- This part hinges the rear end of an air cylinder, 100 mm bore, on a fixed eye. The cylinder swings a beam.
- Datum: the cylinder's rear face and axis. The face is 113.5 mm square, with four M10 threads on an 89 mm square.
- The hinge pin, 20 mm thick, crosses the axis 41 mm behind that face.
- The eye is 59.6 mm wide and rounded to 20 mm radius about the pin. Its own base plate lies 26 mm from the pin's axis.
- The pin's clips stand 112 mm apart and hold a 1 mm shim ring at each end.
- The cylinder leans 15° to 35° from square to the eye's base, 450 cycles an hour, two shifts.
- Force at 0.6 MPa: 4.7 kN pushing (7,854 mm²), 4.5 kN pulling (7,540 mm²).
- Dry room, 5 to 40 °C. Build 40 a year, without tooling.

The eye sits between two lugs, so the flange is a fork on a square plate, milled from one block of 6061-T6 and anodised. At 40 a year a casting pattern wouldn't pay.

- **Lugs:** the gap is 60 mm, which leaves the eye 0.2 mm a side. The outer faces are 110 mm apart, to fill the pin's 112 mm with its two shims. That makes each lug 25 mm thick.
- **Bores:** 20 mm, reamed in line through both lugs, so that the pin doesn't bind.
- **Lug ends:** rounded to 20 mm radius. They pass the eye's base plate with 6 mm to spare at every lean.
- **Strength:** beside the bore a lug has at least 20 x 25 mm. Half the pull, 2,262 N over 500 mm², is 4.5 MPa.
- **Plate:** 110 mm square, inside the cylinder's outline, and 15 mm thick. Its corners are cut down to 10 mm as seats for the M10 heads.

An 8.5 mm fillet joins the lugs' flanks to the plate.

The model, in FreeCAD:

```python
"""Swivel flange."""

import math
import FreeCAD as App
import Part
from FreeCAD import Vector

SIDES = (-1, 1)
CLEARANCE = {3: 3.4, 4: 4.5, 5: 5.5, 6: 6.6, 8: 9, 10: 11}
ROUND = 0.3  # the lead-in of a seat for a pin or bush
FOOT_SIDE, FOOT_BOLTS, FOOT_PAD, FOOT_PLATE, FOOT_HEIGHT, FOOT_LUG, FOOT_ROOT, FOOT_RECESS = 110, 89, 10, 15, 41, 20, 28, 20
EYE_WIDTH = 60
EYE_PIN = 20
FOOT_CORNER, PAD_CORNER = 8, 10
FOOT_FILLET = 8.5


def lead_in(piece, d, y, size=ROUND):
    """Chamfers the mouth at y of the bore of this diameter."""
    edges = [e for e in piece.Edges
             if isinstance(e.Curve, Part.Circle)
             and abs(e.Curve.Radius - d / 2) < 0.01
             and abs(e.CenterOfMass.y - y) < 0.01]
    return piece.makeChamfer(size, edges)


def lug_outline(radius, height, root, root_height, y):
    """A round-ended lug parallel to the XZ plane, its flanks running down to +-root on the plate."""
    drop = height - root_height
    angle = math.atan2(-drop, root) + math.acos(radius / math.hypot(root, drop))
    x, z = radius * math.cos(angle), height + radius * math.sin(angle)

    # fillet between the flank and the top of the plate
    run = FOOT_FILLET * math.tan((math.pi / 2 - angle) / 2)
    reach = FOOT_FILLET / math.hypot(run, FOOT_FILLET)
    foot_x = root + run
    mid_x = foot_x - run * reach
    mid_z = root_height + FOOT_FILLET - FOOT_FILLET * reach
    flank_x = root - run * math.sin(angle)
    flank_z = root_height + run * math.cos(angle)

    def p(px, pz):
        return Vector(px, y, pz)

    half = FOOT_SIDE / 2
    edges = [
        Part.LineSegment(p(-half, 0), p(half, 0)),
        Part.LineSegment(p(half, 0), p(half, root_height)),
        Part.LineSegment(p(half, root_height), p(foot_x, root_height)),
        Part.Arc(p(foot_x, root_height), p(mid_x, mid_z), p(flank_x, flank_z)),
        Part.LineSegment(p(flank_x, flank_z), p(x, z)),
        Part.Arc(p(x, z), p(0, height + radius), p(-x, z)),
        Part.LineSegment(p(-x, z), p(-flank_x, flank_z)),
        Part.Arc(p(-flank_x, flank_z), p(-mid_x, mid_z), p(-foot_x, root_height)),
        Part.LineSegment(p(-foot_x, root_height), p(-half, root_height)),
        Part.LineSegment(p(-half, root_height), p(-half, 0)),
    ]
    return Part.Face(Part.Wire([e.toShape() for e in edges]))


def foot_blank(lug_width, gap, bore):
    """The square plate with its four bolt pads, and the two lugs with their H7 bores, of an ISO 15552 mounting."""
    half = FOOT_SIDE / 2
    outline = lug_outline(FOOT_LUG, FOOT_HEIGHT, FOOT_ROOT, FOOT_PLATE, gap / 2)
    lug = outline.extrude(Vector(0, (lug_width - gap) / 2, 0))
    lug = lug.cut(Part.makeCylinder(bore / 2, lug_width, Vector(0, 0, FOOT_HEIGHT), Vector(0, 1, 0)))
    lug = lead_in(lug, bore, lug_width / 2)
    other_lug = lug.mirror(Vector(0, 0, 0), Vector(0, 1, 0))

    middle = Part.makeBox(FOOT_SIDE, gap, FOOT_PLATE, Vector(-half, -gap / 2, 0))
    foot = middle.multiFuse([lug, other_lug]).removeSplitter()
    corners = [e for e in foot.Edges
               if abs(abs(e.CenterOfMass.x) - half) < 0.01
               and abs(abs(e.CenterOfMass.y) - half) < 0.01]
    foot = foot.makeFillet(FOOT_CORNER, corners)

    recess = Part.makeBox(2 * FOOT_RECESS, 2 * FOOT_RECESS, FOOT_PLATE,
                          Vector(-FOOT_RECESS, -FOOT_RECESS, FOOT_PAD))
    recess = recess.makeFillet(PAD_CORNER, [e for e in recess.Edges if e.BoundBox.ZLength > 1])
    for sx in SIDES:
        for sy in SIDES:
            foot = foot.cut(recess.translated(Vector(sx * half, sy * half, 0)))
    return foot


flange = foot_blank(FOOT_SIDE, EYE_WIDTH, EYE_PIN)
for sx in SIDES:
    for sy in SIDES:
        flange = flange.cut(Part.makeCylinder(CLEARANCE[10] / 2, FOOT_PLATE + 2,
                                              Vector(sx * FOOT_BOLTS / 2, sy * FOOT_BOLTS / 2, -1)))

result = flange.removeSplitter()
Part.show(result)
```
